A robot joint's brake stops a toothed steel wheel on the motor shaft. So that a stop at speed does not break the gear, the wheel must slip on the shaft at a set torque. It is gripped between two identical washers, which turn with the shaft.

- The shaft is 36 mm across there, with a flat 17 mm from its axis.
- The stack rests on a shoulder of the shaft, 40 mm across with a 0.2 mm chamfer. The spring presses from the other side.
- The wheel's bore is 36.2 mm. Its tooth gaps begin at radius 33.
- A ring spring, 36.5 to 44 mm across, presses the stack with 470 N. A nut sets it.
- Slip torque: 3.8 N m over both faces.
- Up to 2,000 rpm; slipping is rare and short. The place is dry, and no grease may be needed.
- 120 washers a year.

The washer must rub on steel without seizing, dry, and still be hard enough for the shaft's flat to drive it. Phosphor bronze strip, hard-rolled, does both. It comes flat and to thickness, so the laser only cuts the outline.

The outside is 45 mm, which covers the 44 mm spring and stays well inside the tooth gaps. With the hole of about 36 mm, the mean rubbing radius is 20.3 mm on the spring's side. The other washer overhangs the shoulder and bears mainly over it, from radius 18.1 to 19.8, so its mean is 19 mm. At a friction of 0.2 the two faces give 0.2 x 470 x (0.0203 + 0.0190) = 3.7 N m, and a slightly tighter nut makes that 3.8. The pressure is 470 N on 560 mm², or 0.8 MPa, on the spring's side, and 470 N on 200 mm², or 2.3 MPa, over the shoulder. Hard bronze bears both in rare, short slips. Friction varies, so the nut trims the torque.

The hole is a D: 0.08 mm clear of the shaft all round and on the flat. Each washer passes 1.9 N m to the flat, about 320 N near its edge, 5.9 mm off the middle. The thickness is 1 mm. Both faces are alike, so it can't be put in the wrong way up.

The part in CadQuery (millimetres):

```python
"""Large friction washer."""

import math
import cadquery as cq

FRICTION_T = 1

neck = 36
key = 17

bore_r = neck / 2 + 0.08
flat = key + 0.08
half_flat = math.sqrt(bore_r**2 - flat**2)

result = (
    cq.Workplane("XY")
    .circle(neck / 2 + 4.5)
    .moveTo(flat, half_flat)
    .threePointArc((-bore_r, 0), (flat, -half_flat))
    .close()
    .extrude(FRICTION_T)
)
```
